Please design the chain-side rail of a roller conveyor bed; we need 120 a year. Measure from the bed's near end, the rail's underside and its inner face.

- A 5 mm plate closes each end; the bed is 2,286 mm over the plates. Each plate carries three bolts, 54 mm apart at mid-depth and 36.5 mm outside the inner face. Their 19 mm nuts must fit inside the rail's section.
- Twenty fixed hexagon axles, 17.46 mm across flats, sit 88.9 mm up, the first at 57.15 mm and then every 114.3 mm. They mustn't turn.
- An axle retainer takes 1/4 in bolts at axle height, at 114.3, 1,143 and 2,171.7 mm.
- 3/8 in bolts 24.5 mm outside the inner face: below at 25.4, 139.7, 254, 660.4, 2,146.3 and 2,260.6 mm; above at 25.4, 1,143 and 2,260.6 mm.

The supports are 2,121 mm apart. Assume 8.8 kN at mid-span, with sag under 3 mm. With the chains pulling in a jam, one axle end may bear 5.6 kN.

The end bolts settle the depth. Three nuts span 108 + 19 = 127 mm, so the rail is a 152.4 mm channel with 139.7 mm inside. Its 49 mm flanges point outward, which leaves the inner face flat and gives the flange bolts a seat.

With 6.35 mm walls, 8.8 kN at mid-span bends it 1.8 mm. Bending stress is 4.7 kN m / 62,500 mm³ = 75 MPa, a little more at the middle bolt hole, well inside mild steel.

The channel is sawn to 2,276 mm, which leaves 5 mm at each end for the plates. The bolt holes are drilled, and the axle holes are milled as hexagons 18 mm across flats. That leaves 0.5 mm for paint and assembly, yet stops the axle turning. A 4 mm hole in each corner clears the axle's edges, where a cutter would leave a radius. Between these holes an axle's flat bears on 6.4 x 6.35 mm, so 5.6 kN presses at 138 MPa, under mild steel's yield.

The part in FreeCAD (millimetres):

```python
"""Drive rail."""

import math
import FreeCAD as App
import Part
from FreeCAD import Vector

INCH = 25.4
PX = Vector(1, 0, 0)
PY = Vector(0, 1, 0)
ROLLERS = 20
ROLLER_PITCH = 4.5 * INCH
LENGTH = ROLLERS * ROLLER_PITCH
RAIL_DEPTH, RAIL_FLANGE = 6 * INCH, 49
RAIL_WALL = 6.35
AXLE_RISE = 3.5 * INCH
ROLLER_YS = [(i + 0.5) * ROLLER_PITCH for i in range(ROLLERS)]
FLANGE_GAUGE = RAIL_FLANGE / 2  # back of the web to the bolt line
BOLT_HOLE = 11.1
SCREW_HOLE = 7.15
PLATE = 5
RAIL_L = LENGTH - 2 * PLATE  # a butt plate lies on each sawn end
KEEPER_YS = (ROLLER_PITCH, LENGTH / 2, LENGTH - ROLLER_PITCH)
GUARD_BOLT_YS = (INCH, LENGTH / 2, LENGTH - INCH)
SUPPORT_YS = (3.25 * INCH, LENGTH - 3.25 * INCH)
SUPPORT_HOLES = 4.5 * INCH
SUPPORT_BOLT_YS = [y + k * SUPPORT_HOLES / 2 for y in SUPPORT_YS for k in (-1, 1)]
AXLE_HOLE = 18
AXLE_RELIEF_D = 4  # drilled in each corner of the hexagon hole
AXLE_RELIEF_CIRCLE = 2 * AXLE_HOLE / math.sqrt(3) - AXLE_RELIEF_D
DRIVEN = 3  # the drive chain wraps this roller and the next, counted from 0
DRIVE_Y = ROLLER_YS[DRIVEN] + ROLLER_PITCH / 2
HANGER_SPREAD = 16 * INCH
HANGER_YS = (DRIVE_Y - HANGER_SPREAD / 2, DRIVE_Y + HANGER_SPREAD / 2)


def channel_section(depth, flange, wall):
    """The back of the web lies on x = 0, its middle at the origin; the toes point to +x."""
    outer, inner = depth / 2, depth / 2 - wall
    points = [
        (0, -outer), (flange, -outer), (flange, -inner), (wall, -inner),
        (wall, inner), (flange, inner), (flange, outer), (0, outer), (0, -outer),
    ]
    return Part.Face(Part.makePolygon([Vector(x, 0, z) for x, z in points]))


def axle_hole():
    """Hexagon hole along +x from the origin, a corner on +y, each corner rounded out by its relief."""

    def relief_point(corner, turn):
        a, b = math.radians(corner), math.radians(corner + turn)
        r, c = AXLE_RELIEF_D / 2, AXLE_RELIEF_CIRCLE / 2
        return Vector(0, c * math.cos(a) + r * math.cos(b), c * math.sin(a) + r * math.sin(b))

    edges = []
    for corner in range(0, 360, 60):
        # the relief runs through the corner and meets the flats 60 degrees to each side
        start, middle, end = [relief_point(corner, turn) for turn in (-60, 0, 60)]
        edges.append(Part.Arc(start, middle, end).toShape())
        edges.append(Part.LineSegment(end, relief_point(corner + 60, -60)).toShape())
    return Part.Face(Part.Wire(edges)).extrude(PX * RAIL_WALL)


section = channel_section(RAIL_DEPTH, RAIL_FLANGE, RAIL_WALL)
section.translate(Vector(0, PLATE, RAIL_DEPTH / 2))
rail = section.extrude(PY * RAIL_L)

hexagon = axle_hole()  # for 11/16 in hexagon axles
holes = [hexagon.translated(Vector(0, y, AXLE_RISE)) for y in ROLLER_YS]
for y in KEEPER_YS:
    holes.append(Part.makeCylinder(SCREW_HOLE / 2, RAIL_WALL, Vector(0, y, AXLE_RISE), PX))
for z, ys in ((0, (*SUPPORT_BOLT_YS, *HANGER_YS)), (RAIL_DEPTH - RAIL_WALL, GUARD_BOLT_YS)):
    for y in ys:
        holes.append(Part.makeCylinder(BOLT_HOLE / 2, RAIL_WALL, Vector(FLANGE_GAUGE, y, z)))

result = rail.cut(holes)
Part.show(result)
```
